When work is gripped high in a vise, the sliding jaw's front tries to rise, and this plate under the jaw's tongue has to catch on the rails. The tongue is 15.985 mm wide and 41.5 mm long and ends 0.015 mm below the rails' undersides, which flank a 16 mm slot inside a channel 28 mm wide and 15 mm deep, open at the vise's base; the tongue has two M6 threads, 15 mm deep, 10 mm either side of its middle, and pins held in its upright V-groove, 2.34 mm deep, pass down its front end. The tipping moment is 137 N m about the jaw's rear edge, the plate slides with the jaw in oil and grit, and 1,500 are made a year.

A plate 25 mm wide catches 4.5 mm of rail on each side and clears the channel walls by 1.5 mm. It is 35 mm long and centred, so it starts 3.25 mm behind the jaw's face, out of the way of the pins.

Its front edge is then 38.25 mm from the jaw's rear edge and takes 137 N m / 38.25 mm = 3.6 kN. Prying about the plate's rear end puts some 4.3 kN on the front M6 screw, or 210 MPa, which a high-strength screw bears.

At 12 mm thick, the plate stays 3 mm above the base. Counterbores 6.5 mm deep sink the 6 mm screw heads and leave 5.5 mm of steel under them.

It rubs on hardened rails, so it is 16MnCr5 too: milled from flat bar, case-hardened, and ground flat on the face that sets the play.

CAD program (FreeCAD, mm):

```python
"""Keeper plate. Origin: the middle of the face that lies on the tongue; z points to the screw heads."""

import FreeCAD as App
import Part
from FreeCAD import Vector

CORNER_R = 0.5
KEEPER_L, KEEPER_W, KEEPER_T = 35, 25, 12  # it stays behind the upright V-groove, so that long rods pass
KEEPER_SPACING = 20
CLEAR_D, CBORE_D, CBORE_DEPTH = 6.6, 11, 6.5

floor_z = KEEPER_T - CBORE_DEPTH

keeper = Part.makeBox(KEEPER_L, KEEPER_W, KEEPER_T, Vector(-KEEPER_L / 2, -KEEPER_W / 2, 0))
for x in (-KEEPER_SPACING / 2, KEEPER_SPACING / 2):
    keeper = keeper.cut(Part.makeCylinder(CLEAR_D / 2, KEEPER_T, Vector(x, 0, 0)))
    keeper = keeper.cut(Part.makeCylinder(CBORE_D / 2, CBORE_DEPTH, Vector(x, 0, floor_z)))

# the outer edges of the counterbore floors
floor_edges = [
    e
    for e in keeper.Edges
    if isinstance(e.Curve, Part.Circle)
    and abs(e.Curve.Radius - CBORE_D / 2) < 1e-4
    and abs(e.Curve.Center.z - floor_z) < 1e-4
]
keeper = keeper.makeFillet(CORNER_R, floor_edges)

result = keeper
Part.show(result)
```
